- What it does: turns with a robot leg, drives the leg's angle sensor, covers the bearing housing below, and passes a clutch spring's force to the bearings.
- Datum: top of the pelvis plate, on the leg's turning axis.
- Housing to cover: 80 mm across up to 8 mm, then 54 mm across up to 20 mm.
- Bearing inner ring: 25 to 31 mm across, top at 18.2 mm.
- Shaft: 15 mm, with a 5 mm key.
- Disc spring: 40 mm across, bore 20.4 mm, standing at 24 mm on its inner edge; 6.3 kN.
- Sensor pinion: 20 teeth, module 1.5, axis 66 mm away, teeth from 15 to 25 mm high. The sensor reads one turn.
- Leg travel: 51° between stops.
- Room: a wall 55 mm from the axis; arms overhead at 30 mm.
- Indoors, greased. Two needed yearly.

The 66 mm centre distance with a 20-tooth pinion fixes 68 teeth at module 1.5. The sensor turns 3.4 times as far as the leg, 51 × 3.4 = 173°, so it never repeats a reading. The teeth carry almost nothing, and 6061 is enough.

The blank is turned as a hollow cap, then hobbed. Its rim, bored 86 mm, passes 3 mm outside the housing and comes down to 2 mm above the plate. At 105 mm across the teeth it clears the wall by 2.5 mm.

A 3 mm web at 21 to 24 mm passes 1 mm over the housing and has six 12 mm holes. In the middle a 30 mm hub reaches down to the inner ring at 18.2 mm. The spring's 6.3 kN goes through it: 6,300 / 216 mm² = 29 MPa on the ring. The spring stands at 20.4 mm across, inside the ring's 25 mm bore, so it also bends the hub. From there to the middle of the ring's contact, at 27.5 mm across, is 3.55 mm, and the moment in the hub is 6,300 × 3.55 / 2π = 3,560 N mm. At the keyway the hub's section is 5.2 mm wide and 5.8 mm high, or 29 mm³ in bending: about 120 MPa. 6061-T6 yields at about 275 MPa, so the hub holds.

The model, in build123d:

```python
"""Yaw wheel. Covers the yaw bearings and turns the angle sensor. z = 0 is the pelvis plate's top."""

import math
from build123d import *

BACKLASH = 0.08  # off each spur gear's tooth
BEARINGS = {"7905": (25, 42, 9, 31, 0, 0), "708": (8, 22, 7, 12.4, 0, 0), "6902": (15, 28, 7, 19.2, 0, 0),
            "F6902": (15, 28, 7, 19.2, 30.5, 1.5), "F6900": (10, 22, 6, 14.2, 25, 1.5)}
SHAFT_D = 15
KEY_W = 5
KEYWAY_TO = 9.8
YAW_SHIM_T = 0.2
YAW_SEAT_DEPTH = 2 * BEARINGS["7905"][2] + YAW_SHIM_T
YAW_MODULE = 1.5
YAW_TEETH = 68
YAW_WHEEL_Z, YAW_WHEEL_H, YAW_RIM_BORE, YAW_HUB_D, YAW_WEB = 2, 24, 86, 30, (21, 24)  # over the plate's top
YAW_WINDOW_D, YAW_WINDOW_R, YAW_WINDOWS = 12, 34, 6  # round holes in the wheel's web
UP, DOWN = (Align.CENTER, Align.CENTER, Align.MIN), (Align.CENTER, Align.CENTER, Align.MAX)
CUT = Mode.SUBTRACT


def polar(radius, angle):
    return radius * math.cos(math.radians(angle)), radius * math.sin(math.radians(angle))


def circle_of(radius, count, start=0):
    return [polar(radius, start + 360 * k / count) for k in range(count)]


def rod(d, z0, z1, mode=Mode.ADD):
    with Locations((0, 0, z0)):
        Cylinder(d / 2, z1 - z0, align=UP, mode=mode)


def bore(d, depth):
    Cylinder(d / 2, depth, align=DOWN, mode=CUT)


def outline(corners, plane=Plane.XY):
    """A sketch through corners (x, y) or (x, y, radius)."""
    with BuildSketch() as sketch:
        points = [c[:2] for c in corners]
        area = sum(a[0] * b[1] - a[1] * b[0] for a, b in zip(points, points[1:] + points[:1]))
        Polygon(*(points if area > 0 else points[::-1]), align=None)
        for x, y, *radius in corners:
            if radius and radius[0]:
                fillet(sketch.vertices().sort_by_distance((x, y, 0))[0], radius[0])
    return plane * sketch.sketch


def keyway(width, to, z0, z1, corner=0):
    extrude(outline([(0, -width / 2), (to, -width / 2, corner), (to, width / 2, corner), (0, width / 2)], Plane.XY.offset(z0)), z1 - z0, mode=CUT)


def flank(module, teeth, backlash, shift=0):
    """Radius and half angle of a 20 degree involute tooth at root, base, middle and tip; shift is a share of the module."""
    pitch_r, thickness = module * teeth / 2, module * (math.pi / 2 + 2 * shift * math.tan(math.radians(20))) - backlash
    base, root, tip = pitch_r * math.cos(math.radians(20)), pitch_r - (1.25 - shift) * module, pitch_r + (1 + shift) * module
    involute = lambda r: math.tan(a := math.acos(min(base / r, 1))) - a
    half = lambda r: thickness / (2 * pitch_r) + involute(pitch_r) - involute(r)
    start = max(base, root)
    return [(r, half(r)) for r in ([root] if root < base - 0.05 else []) + [start, (start + tip) / 2 - 0.15 * module, tip]]


def toothed(teeth, side, place):
    """A gear's outline with a tooth on +X. place turns a radius and two angles into a point."""
    edges = []
    for k in range(teeth):
        turn, step = 2 * math.pi * k / teeth, 2 * math.pi / teeth
        rise, fall = [place(r, turn, -a) for r, a in side], [place(r, turn, a) for r, a in side[::-1]]
        if len(side) == 4:
            edges += [Edge.make_line(*rise[:2]), Edge.make_line(*fall[-2:])]
        edges += [Edge.make_three_point_arc(*rise[-3:]), Edge.make_line(rise[-1], fall[0]), Edge.make_three_point_arc(*fall[:3]),
                  Edge.make_line(fall[-1], place(side[0][0], turn + step, -side[0][1]))]
    return Face(Wire(edges))


def spur(module, teeth, z=0, backlash=BACKLASH):
    return toothed(teeth, flank(module, teeth, backlash), lambda r, turn, a: Vector(r * math.cos(turn + a), r * math.sin(turn + a), z))


top, (under, over), hub_z = YAW_WHEEL_Z + YAW_WHEEL_H, YAW_WEB, YAW_SEAT_DEPTH
with BuildPart() as wheel:
    extrude(spur(YAW_MODULE, YAW_TEETH, YAW_WHEEL_Z), YAW_WHEEL_H, dir=(0, 0, 1))
    rod(YAW_RIM_BORE, YAW_WHEEL_Z, under, CUT)
    rod(YAW_RIM_BORE, over, top, CUT)
    rod(YAW_HUB_D, hub_z, under)
    rod(SHAFT_D, hub_z, over, CUT)
    keyway(KEY_W, KEYWAY_TO, hub_z, over)
    with Locations(*[(x, y, over) for x, y in circle_of(YAW_WINDOW_R, YAW_WINDOWS)]):
        bore(YAW_WINDOW_D, over - under)

result = wheel.part
```
